Each rotor of a pocket quadcopter hangs on an upright shaft, turned by a face gear above a horizontal pinion. Design the face gear. Datum: motor axis z 0, rotor axis r 0; mm.
- Pinion: 10 teeth, module 0.4, 20°, profile shift 0.3, thinned by 0.04, tip radius 2.52, toothed from r 2.2 to 4.8. The motor's shaft stands out past it to r 2. Reduction 1.7 to 1.
- Shaft: knurled seat 1.3 across, 1.4 over the knurl, from z −3 to 2.9; above it a 1.47 journal. The gear is pressed on from below, against a feeler gauge that leaves 0.1 of end float for swelling.
- Steel thrust washer, 3 across, bears on the gear's top at z 3.47.
- Lower bush: top at z −3.67.
- Housing: inside, a dome of 5.25 radius about the point where the two axes cross.
- 2.4 mN m at peak, 19,000 rpm, one direction; about 0.3 mm of backlash wanted.
- Damp summer air must not jam it.
- 240,000 a year.

Seventeen teeth give the reduction. I take nylon 6: tough in small teeth, and it runs well against a plastic pinion. It swells in damp air, so the backlash is generous; the teeth are thinned by 0.24 mm, which with the pinion's 0.04 makes 0.28.

The teeth reach from r 3.25 to 3.9. Their flanks are generated from the pinion and eased at both ends, so that they bear in the middle. Peak load there is 2.4 / 3.55 = 0.7 N. A web 0.6 mm thick carries them, 0.35 mm clear of the pinion's tips.

Torque passes through a press fit, so the hub runs down past the end of the pinion to z −2.8, 3 mm across. Its 1.26 mm bore grips 5.35 mm of the knurl. The top of the bore is opened to 1.7 mm for 0.7 mm, to pass over the thicker journal. The mould is fed at the hub's free end, far from the teeth.

The model, in build123d:

```python
"""Crown gear. Its origin lies on the motor's axis, and its teeth point down."""

import math
from build123d import *

DRAFT = 0.5
MODULE, PINION_TEETH, CROWN_TEETH, PRESSURE_ANGLE, SHIFT = 0.4, 10, 17, 20, 0.3
RATIO = CROWN_TEETH / PINION_TEETH
PINION_PITCH_R = MODULE * PINION_TEETH / 2
PINION_BASE_R = PINION_PITCH_R * math.cos(math.radians(PRESSURE_ANGLE))
PINION_TIP_R = PINION_PITCH_R + (1 + SHIFT) * MODULE
CROWN_THINNED = 0.24
TIP_CLEAR = 0.35
CROWN_R, CROWN_WEB, CROWN_BEVEL, CROWN_HUB_D, CROWN_HUB_END = 3.95, 0.6, 0.3, 3, -2.8
CROWN_FACE = PINION_TIP_R + TIP_CLEAR
CROWN_BACK = CROWN_FACE + CROWN_WEB
CROWN_TOOTH = [(3.25, 0.03), (3.55, 0), (3.9, 0.06)]  # radius, and relief of the flanks, so that they bear in the middle
CROWN_TIP, CROWN_LAND = PINION_TIP_R - 2 * MODULE, 0.08
SEAT_D = 1.3
RELIEF_D, RELIEF_DEEP = 1.7, 0.7  # the crown gear's mouth clears the shaft's step and upper journal
PRESS = 0.04
UP = (Align.CENTER, Align.CENTER, Align.MIN)


def post(x, y, z0, z1, d, draft=DRAFT):
    """A round post, d across at z0, that grows toward z1 by the draft (or shrinks, if that is negative)."""
    high = abs(z1 - z0)
    return Solid.make_cone(d / 2, d / 2 + high * math.tan(math.radians(draft)), high, Plane((x, y, z0), z_dir=(0, 0, z1 - z0)))


def lead_in(x, y, z, d, size, into):
    """The chamfer of a bore of d, whose mouth lies at z and which runs up (into = 1) or down."""
    return Solid.make_cone(d / 2 + size, d / 2 - 0.1, size + 0.1, Plane((x, y, z), z_dir=(0, 0, into)))


def tooth_angle(r):
    """Half the angle that a pinion's involute tooth takes up at radius r, before it is thinned."""
    involute = lambda radius: math.sqrt(max((radius / PINION_BASE_R) ** 2 - 1, 0)) - math.acos(min(PINION_BASE_R / radius, 1))
    return (math.pi / 2 + 2 * SHIFT * math.tan(math.radians(PRESSURE_ANGLE))) / PINION_TEETH + involute(PINION_PITCH_R) - involute(r)


def crown_section(r, relief):
    """At radius r a face gear's tooth is that of a rack which rolls on the pinion at r / RATIO."""
    rolling = r / RATIO
    slope = math.sqrt((rolling / PINION_BASE_R) ** 2 - 1)
    middle = rolling * (math.pi / PINION_TEETH - tooth_angle(rolling)) - CROWN_THINNED / 2 - relief
    tip_z = max(CROWN_TIP, rolling + (CROWN_LAND / 2 - middle) / slope)
    side = [(middle + (min(z, PINION_TIP_R) - rolling) * slope, z) for z in (tip_z, PINION_TIP_R, CROWN_FACE + 0.1)]
    return Wire.make_polygon([(r, y, z) for y, z in side] + [(r, -y, z) for y, z in side[::-1]])


tooth = Solid.make_loft([crown_section(*row) for row in CROWN_TOOTH])
with BuildPart() as crown:
    with Locations((0, 0, CROWN_FACE)):
        Cylinder(CROWN_R, CROWN_WEB, align=UP)
    chamfer(crown.edges().group_by(Axis.Z)[-1], CROWN_BEVEL)
    add(post(0, 0, CROWN_HUB_END, CROWN_FACE, CROWN_HUB_D))
    with PolarLocations(0, CROWN_TEETH):
        add(tooth)
    Hole((SEAT_D - PRESS) / 2)
    add(post(0, 0, CROWN_BACK - RELIEF_DEEP, CROWN_BACK, RELIEF_D), mode=Mode.SUBTRACT)
    add(lead_in(0, 0, CROWN_BACK - RELIEF_DEEP, SEAT_D - PRESS, (RELIEF_D - SEAT_D + PRESS) / 2, -1), mode=Mode.SUBTRACT)

result = crown.part
```
